- The last mechanical stop for a robot's waist, if the controller fails.
- Datum: waist axis, at floor level.
- Base: an upright flat 191 mm from the axis, 112 mm wide, with its top at 148 mm. Two M10 threads at a height of 133 mm, 70 mm apart. A cover below ends at 118 mm.
- Turret: a groove in the rim's underside, between radii of 187 and 216 mm, from 174 up to 188 mm high. A lug in it comes round from either side; its lower face is at 175 mm.
- Must take 9.8 kN from the lug without bending, about 180 mm above the floor.
- Must absorb about 380 J once, sparing the castings, and be replaceable from outside.
- Welding shop, 600 a year.

The stop has two duties: stay straight under the drive, and bend in a crash. Soft S235 does both, since it yields a long way before it breaks. I cut it by laser from 19.05 mm plate.

A bar of 96 × 26 mm fits between cover and flat's top and takes the two M10 screws. A finger 22 mm wide rises from it to 185 mm, which puts 11 mm of it in the groove with 3 mm left above.

The finger is weakest where its 8 mm root radius ends, 26 mm below the push. There 9.8 kN × 26 mm on 1,537 mm³ gives 166 MPa, under the 225 MPa yield of plate this thick. In a crash the section bends at about 760 N m, so 29° of bending takes up 385 J. The bent stop is then unscrewed and renewed. It is zinc plated.

The model, in CadQuery:

```python
"""Stop of the waist, J1.

The origin lies midway between the screws, on the base's flat: 191 mm from the waist axis and 133 mm above the floor.
-y points up, and z points away from the axis.
"""

import cadquery as cq

CLEAR_DRILL = {3: 3.4, 4: 4.5, 5: 5.5, 6: 6.6, 8: 9, 10: 11, 12: 13.5}

J1_STOP_BAR = (96, 26)
J1_STOP_FINGER = (22, 52)
J1_STOP_T = 19.05
J1_STOP_SCREWS = ((-35, 0), (35, 0))


def j1_stop_blank():
    """A bar with a finger that points to -y."""
    width, reach = J1_STOP_FINGER
    x, y = width / 2, -J1_STOP_BAR[1] / 2
    bar = cq.Workplane("XY").rect(*J1_STOP_BAR).extrude(J1_STOP_T).edges("|Z").fillet(6)
    finger = (
        cq.Workplane("XY")
        .center(0, -reach / 2)
        .rect(width, reach)
        .extrude(J1_STOP_T)
        .edges("|Z and <Y")
        .fillet(4)
    )
    inner_corners = cq.selectors.BoxSelector((-x - 1, y - 1, 0), (x + 1, y + 1, J1_STOP_T))
    return bar.union(finger).edges("|Z").edges(inner_corners).fillet(8)


stop = (
    j1_stop_blank()
    .faces(">Z")
    .workplane(origin=(0, 0, 0))
    .pushPoints(J1_STOP_SCREWS)
    .hole(CLEAR_DRILL[10])
)

result = stop
```
